- Closes either end of the upright housing in which a robot's tool slide runs; the same piece serves top and bottom, so 800 a year.
- Datum: v from the housing's middle, w forward from its back, depth from its end face.
- Housing end: 100 wide, 28 deep in w, with M3 threads at v ±44.5, w 5.5 and v ±46, w 24.
- A front cover strip, 80 wide, occupies w 38 to 44 and has bevelled edges. It needs support at each end: M3 screws at v ±15.5, 5.5 inside the housing's end.
- Two 15 mm buffers, or posts that carry them, screw in from inside at v ±28, w 33 with M4 threads 6 long. Each pushes with up to 260 N.
- The tool plate sweeps past the lower end at w 46.
- In view, and wiped clean of glue.

One piece has to close the housing, hold the cover and take the end stop. I mill it from 6061 bar at least 17 mm thick, because a lug stands 9 mm off the plate. The plate itself is 8 mm thick, so the 6 mm buffer studs end inside their through holes and do not stand out.

Its outline follows the housing up to w 28, then narrows to the cover's 80 mm and repeats the bevel. It ends at w 44, 2 mm clear of the passing tool plate.

A lug, 38 wide and 8 thick, reaches 9 mm into the housing behind the cover and takes its two M3 screws. It fits between the buffers with 1.5 mm on each side.

The buffers push 9 mm beyond the upper housing screws in w, and 18 mm inside them in v. The first bends the plate with 520 × 9 / (80 × 8² / 6) = 5.5 MPa. The second bends it with 260 × 18 / (40 × 8² / 6) = 11 MPa, where the 40 is its 44 mm less the buffer's hole. 6061-T6 yields at about 240 MPa, so thickness is set by the threads and not by strength. The housing screws are countersunk, and the outside is powder-coated.

The part in CadQuery (millimetres):

```python
"""Z cap. x = v, y = w, z outward from the housing's end; the lug carries the cover."""

import cadquery as cq

CLEAR = {3: 3.4, 4: 4.5, 5: 5.5, 6: 6.6, 8: 9}
STRIP_HALF, STRIP_H, STRIP_SCREWS = 40, 6, (-15.5, 15.5)  # the bevelled cover strip
WALL_W = 28
BUFFERS = [(-28, 33), (28, 33)]
Z_HALF = 50
Z_CAP_T = 8
Z_CAP_SCREWS = [(-44.5, 5.5), (44.5, 5.5), (-46, 24), (46, 24)]
Z_COVER_W, Z_COVER_SCREW, Z_CAP_LUG = 38, 5.5, 9


def mirrored(half):
    """A whole outline from its right half."""
    return half + [(-x, y) for x, y in half[::-1]]


plate = (
    cq.Workplane("XY")
    .polyline(
        mirrored(
            [
                (Z_HALF, 0),
                (Z_HALF, WALL_W),
                (STRIP_HALF, WALL_W),
                (STRIP_HALF, Z_COVER_W + 2),
                (27.5, Z_COVER_W + STRIP_H),
            ]
        )
    )
    .close()
    .extrude(Z_CAP_T)
    .edges("|Z")
    .edges("<X or >X")
    .fillet(1.5)
    .edges(
        cq.selectors.NearestToPointSelector((-STRIP_HALF, WALL_W, Z_CAP_T / 2))
        + cq.selectors.NearestToPointSelector((STRIP_HALF, WALL_W, Z_CAP_T / 2))
    )
    .fillet(3.5)
)

lug = (
    cq.Workplane("XY")
    .box(2 * (STRIP_SCREWS[1] + 3.5), 8, Z_CAP_LUG, centered=(True, False, False))
    .translate((0, Z_COVER_W - 8, -Z_CAP_LUG))
)

top = cq.Workplane("XY", origin=(0, 0, Z_CAP_T))
back = cq.Workplane("XZ", origin=(0, Z_COVER_W, 0))

result = (
    plate.union(lug)
    # For ISO 10642 heads.
    .copyWorkplane(top)
    .pushPoints(Z_CAP_SCREWS)
    .cskHole(CLEAR[3], 2 * 1.12 * 3, 90)
    .copyWorkplane(top)
    .pushPoints(BUFFERS)
    .hole(4, Z_CAP_T)
    .copyWorkplane(back)
    .pushPoints([(x, -Z_COVER_SCREW) for x in STRIP_SCREWS])
    .circle(3 / 2)
    .cutBlind(8)
)
```
